Swinging an eccentric sleeve through 90 degrees frees a rotary table to spin by hand, and this part is the finger lever for it, pushed sideways with up to 30 N at 50 mm from the sleeve collar's axis. It stands out from the collar's neck, 44 mm across and 7 mm long, which has a 57 mm flange at one end and a fixed 47 mm ring 0.2 mm beyond the other; a 5 mm radial hole at mid-length goes through the neck's 10 mm wall to the sleeve inside. It must never work loose, it is handled with oily fingers, and we fit one to each of 2,000 tables a year.

A lever that stays in for good can be pressed in. Its pin is 5.03 mm across, 0.03 mm tight in the 5 mm hole. The pin is 9 mm long and the shoulder behind it stops the pressing, so its end stays 1 mm short of the collar's bore and the collar still slides onto the sleeve.

The lever is turned from C45 bar. At 6 mm across it leaves 0.5 mm to the flange, and it clears the fixed ring as it swings. It stands out 32 mm, to 54 mm from the axis, so the push at 50 mm lands on it.

The pin is the weakest place: 30 N at 28 mm from the shoulder gives 840 / 12.5 = 67 MPa, far below what C45 bears. The outer end is rounded to 2.5 mm for the fingers.

The model, in CadQuery:

```python
"""Sleeve lever."""

import cadquery as cq

PRESS = 0.03
EDGE = 0.5  # chamfer of turned edges
LEVER_D, LEVER_L = 6, 32
LEVER_PIN_D, LEVER_PIN_L = 5, 9


pin = LEVER_PIN_D + PRESS
lever = (
    cq.Workplane("XY")
    .circle(LEVER_D / 2)
    .extrude(LEVER_L)
    .faces(">Z")
    .edges()
    .fillet(2.5)
)
lever_pin = (
    cq.Workplane("XY")
    .circle(pin / 2)
    .extrude(-LEVER_PIN_L)
    .faces("<Z")
    .edges()
    .chamfer(EDGE)
)

result = lever.union(lever_pin)
```
